- Houses a robot's computers, over 50 W of heat, between side plates 240 apart. Room: 280 long, 160 high; within 14 of each side plate only 255 long, as the handle's flanges stand there.
- Origin: underside of floor, front wall, mid-width; x left, y rearward, z up.
- Side plates: M4 screws at y 39.5 and 117.5, z 15 and 67; sensor leads at y 78.5, z 56.5.
- Floor: two PC/104 stacks centred at x ±56, y 82; four units with M3 feet at x -75, -18, 34, 82, y 144 and 220. All stand 10 mm up.
- Lid: M3 screws at x ±111, y 10, 24, 230, 244, z 123.
- Rear wall, y 254: 40 mm fans at x ±39, z 85; camera at x 0, z 95; switch 22.2 x 30.2 at x -82, z 79; stop button at x 82, z 82.
- Front wall: leads at x -20, 20, 84, z 91; supply plug at x -91, z 78; air inlet.
- 10 a year.

Ten boxes a year with this many openings suit laser-cut and bent sheet: all holes are cut flat, and no tool is needed. I use 1.5 mm 5052, which bends without cracking, painted white.

One blank folds into floor and four walls. It is 239.4 mm wide, 0.3 clear of each side plate, and 254 long. The side walls turn inward at the top as 15 mm flanges, which carry the lid screws. The sheet is too thin for threads, so nuts and standoffs are pressed into 4.2 and 5.4 mm holes. Relief gaps of 1 mm free the bends at the corners, and above them the walls run on to close the box. Left loose there, the front and rear walls stand on their floor bends alone, and a push of some 35 N on the stop button, 82 up, moves the rear wall's top edge in by 2.5 mm, onto the ends of the flanges. So before the box is painted, each corner is TIG-welded on the inside with three 10 mm tacks, spread over its height. Taken as a plain beam between the corners, 236 long, 123 high and 1.5 thick, with the same push 36 from one end and no help from the floor, the rear wall then moves about 0.4 mm where the flanges end, and stays clear of them.

Air enters through eight slots of 36 x 4 in the front wall and leaves through slots over the two fans, so it passes over the stacks on its way.

CAD program (build123d, mm):

```python
"""Electronics box, drawn where it sits in the robot: the brief's origin lies at x 0, y 216, z 43."""

from functools import cache
from build123d import *

CLEAR = {2.5: 2.9, 3: 3.4, 4: 4.5, 5: 5.5, 6: 6.6}  # clearance holes
CLINCH_HOLE = {3: 4.2, 4: 5.4}
AXLE_Z = 84
BAY = 120
PLATE_HALF = 41
NODE_Y0 = 99.5
NODE_PITCH = 78
NODE_COUNT = 5
NODES = [NODE_Y0 + k * NODE_PITCH for k in range(NODE_COUNT)]
BOX_BOLTS_Y = (NODES[2], NODES[3])
HULL_BOLT_UP = 26
POD_WIRE_Y, POD_WIRE_UP, POD_WIRE_D = NODES[2] + NODE_PITCH / 2, 15.5, 16  # the ranger's plug passes
SHEET_T, BEND_R, RELIEF = 1.5, 1.5, 1
HULL_PLAY = 0.3  # a side, between the folded pieces and the side plates
HULL_X = BAY - HULL_PLAY
FLOOR_Z = AXLE_Z - PLATE_HALF
SHELF_Z = 105
BOARD_T = 1.6
STANDOFF_L = 10
BOARD_Z = SHELF_Z + STANDOFF_L
BOARD_PLUGS = {"supply": (-91, 11), "left motor": (-30, -19), "right motor": (21, -19), "flipper motor": (52, -19),
               **{name: (x, 22) for name, x in (("stop", -68), ("left encoder", -54), ("nose fan", -38), ("right ranger", -21), ("left brake", -9),
                                                ("right brake", 9), ("left ranger", 21), ("right encoder", 37), ("flipper encoder", 53),
                                                ("angle sensor", 69), ("serial", 84))}}
SUPPLY_AT, SUPPLY_WINDOW = (BOARD_PLUGS["supply"][0], BOARD_Z + BOARD_T + 4.2), (20, 13)  # a level XT60 plug, through the box's wall
GROMMET_D = 16
GROMMET_LIP = 2
BOX_Y0, BOX_L, BOX_H = 216, 254, 127
LID_T, BOX_FLANGE = 4, 15
BOX_Y1, LID_Z = BOX_Y0 + BOX_L, FLOOR_Z + BOX_H
LID_BOLT_X, LID_BOLTS_Y, POSTS_Y = 111, (226, 460), (240, 446)
HATCH_Y = 298
STACK_X, STACK_BOARD = 56, (90.17, 95.89)
STACK_HOLES = [(x - STACK_BOARD[0] / 2, y - STACK_BOARD[1] / 2) for x, y in ((5.08, 5.08), (85.09, 5.08), (8.89, 90.81), (82.55, 90.81))]
UNIT_Y = 398
UNIT_BOLT_PITCH = 76
UNITS = {"DC converter": (-75, 56, 20), "Inertial unit": (-18, 50, 42), "GPS receiver": (34, 42, 14), "Video transmitter": (82, 36, 16)}
BOX_FAN_BOLTS = 32
BOX_FAN_X, BOX_FAN_Z = 39, 128
REAR_CAMERA_Z, SWITCH_AT, SWITCH_HOLE = 138, (-82, 122), (22.2, 30.2)
STOP_AT = (82, 125)
STOP_HOUSING = (44, 40, 41)
STOP_BOSS = 7
BOX_WIRES_X, BOX_WIRES_Z = (-20, 20, 84), 134
VENT_X, VENT_Z, VENT = (-52, 52), (110, 118, 126, 134), (36, 4)
CAMERA_BOLT = 11.5
LENS_D = 16
BELOW, ABOVE = (Align.CENTER, Align.CENTER, Align.MAX), (Align.CENTER, Align.CENTER, Align.MIN)


def grid(width, height):
    return [(x * width / 2, y * height / 2) for x in (-1, 1) for y in (-1, 1)]


def at_height(z, points):
    return [Pos(x, y, z) for x, y in points]


def folded(plane, path, thickness=SHEET_T, radius=BEND_R):
    """The section of a bent sheet: path is one skin, and the sheet lies to its left."""
    skin = [Vector(p) for p in path]
    ways = [(b - a).normalized() for a, b in zip(skin, skin[1:])]
    left = [Vector(-w.Y, w.X) for w in ways]
    other = [p + (a + b) * (thickness / (1 + a.dot(b))) for p, a, b in zip(skin, left[:1] + left, left + left[-1:])]
    with BuildSketch(plane) as section:
        Polygon(*skin, *reversed(other), align=None)
        for k in range(1, len(skin) - 1):
            outside, inside = (skin[k], other[k]) if ways[k - 1].cross(ways[k]).Z > 0 else (other[k], skin[k])
            fillet(section.vertices().sort_by_distance(inside)[0], radius)
            fillet(section.vertices().sort_by_distance(outside)[0], radius + thickness)
    return section.sketch


def drill(places, d, depth):
    """Holes that go down their places' z."""
    with Locations(*places):
        Cylinder(d / 2, depth, align=BELOW, mode=Mode.SUBTRACT)


def facing(point, way):
    """A place whose z points that way."""
    return Plane(point, z_dir=way).location


BEND = BEND_R + SHEET_T  # from a sheet's outer corner to where its flat begins


def side_holes(ys, z, d):
    """Holes through both side walls of a folded piece."""
    drill([facing((s * HULL_X, y, z), (s, 0, 0)) for s in (1, -1) for y in ys], d, SHEET_T)


BOX_TOP_Z = LID_Z - LID_T
LID_BOLTS, POSTS = ([(s * LID_BOLT_X, y) for s in (1, -1) for y in ys] for ys in (LID_BOLTS_Y, POSTS_Y))
STACK_BOLTS = [(s * STACK_X + x, HATCH_Y + y) for s in (1, -1) for x, y in STACK_HOLES]
UNIT_BOLTS = [(x, UNIT_Y + s * UNIT_BOLT_PITCH / 2) for x, _, _ in UNITS.values() for s in (1, -1)]
BOX_FAN_SCREWS = [(s * BOX_FAN_X + x, BOX_FAN_Z + z) for s in (1, -1) for x, z in grid(BOX_FAN_BOLTS, BOX_FAN_BOLTS)]
CAMERA_BOLTS = [(s * CAMERA_BOLT, s * CAMERA_BOLT) for s in (1, -1)]
STOP_BOLTS = grid(STOP_HOUSING[0] - STOP_BOSS, STOP_HOUSING[1] - STOP_BOSS)
STOP_SCREWS = [(STOP_AT[0] + x, STOP_AT[1] + z) for x, z in STOP_BOLTS]


@cache
def make_electronics_box():
    wall_z, inner = FLOOR_Z + BEND + SHEET_T, HULL_X - SHEET_T
    with BuildPart() as box:
        half = [(HULL_X, FLOOR_Z), (HULL_X, BOX_TOP_Z), (HULL_X - BOX_FLANGE, BOX_TOP_Z)]
        extrude(folded(Plane.XZ.offset(BEND + RELIEF - BOX_Y1), [*[(-x, z) for x, z in reversed(half)], *half]), BOX_L - 2 * (BEND + RELIEF))
        along = [(BOX_Y0, BOX_TOP_Z), (BOX_Y0, FLOOR_Z), (BOX_Y1, FLOOR_Z), (BOX_Y1, BOX_TOP_Z)]
        extrude(folded(Plane.YZ, along), HULL_X - BEND - RELIEF, both=True)
        # Above their bends the walls run on and close the corners, where three 10 mm TIG tacks on the inside join them.
        with Locations(*[(s * (HULL_X - SHEET_T / 2), BOX_Y0 + BOX_L / 2, wall_z) for s in (1, -1)]):
            Box(SHEET_T, BOX_L, BOX_TOP_Z - BEND - RELIEF - wall_z, align=ABOVE)
        with Locations((0, BOX_Y0 + SHEET_T / 2, wall_z), (0, BOX_Y1 - SHEET_T / 2, wall_z)):
            Box(2 * (inner - 0.3), SHEET_T, BOX_TOP_Z - wall_z, align=ABOVE)
        for s in (1, -1):
            side_holes(BOX_BOLTS_Y, AXLE_Z + s * HULL_BOLT_UP, CLINCH_HOLE[4])
        side_holes([POD_WIRE_Y], AXLE_Z + POD_WIRE_UP, POD_WIRE_D + GROMMET_LIP)
        drill(at_height(BOX_TOP_Z, LID_BOLTS + POSTS), CLINCH_HOLE[3], SHEET_T)
        drill(at_height(FLOOR_Z + SHEET_T, STACK_BOLTS + UNIT_BOLTS), CLINCH_HOLE[3], SHEET_T)
        with BuildSketch(Plane.XZ.offset(-BOX_Y0)):  # front wall: leads, and the air from the nose fan
            with Locations(*[(x, BOX_WIRES_Z) for x in BOX_WIRES_X]):
                Circle(GROMMET_D / 2)
            with Locations(*[(x, z) for x in VENT_X for z in VENT_Z]):
                SlotOverall(*VENT)
            with Locations(SUPPLY_AT):
                RectangleRounded(*SUPPLY_WINDOW, 2)
        extrude(amount=-SHEET_T, mode=Mode.SUBTRACT)
        with BuildSketch(Plane.XZ.offset(-BOX_Y1)):  # rear wall: fans, camera, main switch, stop button
            for k, width in ((-2.5, 20), (-1.5, 32), (-0.5, 36), (0.5, 36), (1.5, 32), (2.5, 20)):
                with Locations(*[(s * BOX_FAN_X, BOX_FAN_Z + 6 * k) for s in (1, -1)]):
                    SlotOverall(width, 4)
            with Locations(*BOX_FAN_SCREWS, *STOP_SCREWS, *[(x, REAR_CAMERA_Z + z) for x, z in CAMERA_BOLTS]):
                Circle(CLEAR[3] / 2)
            with Locations((0, REAR_CAMERA_Z)):
                Circle(LENS_D / 2 + 0.5)
            with Locations(STOP_AT):
                Circle(GROMMET_D / 2)
            with Locations(SWITCH_AT):
                Rectangle(*SWITCH_HOLE)
        extrude(amount=SHEET_T, mode=Mode.SUBTRACT)
    return box.part


result = make_electronics_box()
```
